Small robot, home position: a roller-lever switch hangs under the base plate, and this part holds it there.

Take the plate's underside as z 0 and the middle between its two threads as the origin; u runs along the threads' line, y outward, in mm.

- Plate: M2 threads at u ±9, in plastic.
- Switch: stands against the plane y 3, with two 2.4 holes along y at u -4.35 and 5.15, z -3.3. Its place decides the robot's zero height, which a screw on the moving side can trim.
- Bench: z -12.5. Nothing may touch it.
- Force from the lever: about 1 N.
- Dry indoor air.
- Quantity: 300 a year, in a colour that shows up.

With 1 N to carry, this is a plain nylon block. Its holes run in two directions, so machining would take two set-ups. At 300 a year a mould doesn't pay either. Sintered PA12 comes out complete and can be dyed.

The block is 24 x 6 x 6.4 mm. Its 6 mm of thickness puts the plate's screws in the middle, 3 mm behind the switch's face. The height leaves 1.9 mm of nylon below the switch's holes, and the bench is still 6.1 mm away.

The M2 heads sink 2.1 mm into the underside, in 4.2 mm counterbores with 0.9 mm of wall to each side. All holes are 2.4 mm.

The top face lies flat against the plate, so the switch's height depends on one printed distance, 3.3 mm. The robot's own homing adjustment has to take up the printing tolerance.

CAD program (build123d, mm):

```python
"""Switch holder. About the middle of its top face."""

from build123d import *

BASE_Z = 12.5
SWITCH_U = 0.4
SWITCH_Z = 9.2
SWITCH_PITCH = 9.5
SWITCH_HOLE = 2.4
HOLDER_L, HOLDER_T, HOLDER_H = 24, 6, 6.4
HOLDER_BOLT_U, HOLDER_SINK_D, HOLDER_SINK = 9, 4.2, 2.1
FROM_TOP = (Align.CENTER, Align.CENTER, Align.MAX)


def facing(y):
    """The plane at y whose sketch axes are x and z; it looks toward -y."""
    return Plane.XZ.offset(-y)


SWITCH_BOLTS = [-SWITCH_PITCH / 2, SWITCH_PITCH / 2]

with BuildPart() as holder:
    Box(HOLDER_L, HOLDER_T, HOLDER_H, align=FROM_TOP)
    with Locations(*[facing(0) * Pos(SWITCH_U + x, SWITCH_Z - BASE_Z) for x in SWITCH_BOLTS]):
        Hole(SWITCH_HOLE / 2)
    with Locations(*[Pos(side * HOLDER_BOLT_U, 0, -HOLDER_H) * Rot(180, 0, 0) for side in (-1, 1)]):
        CounterBoreHole(SWITCH_HOLE / 2, HOLDER_SINK_D / 2, HOLDER_SINK)

result = holder.part
```
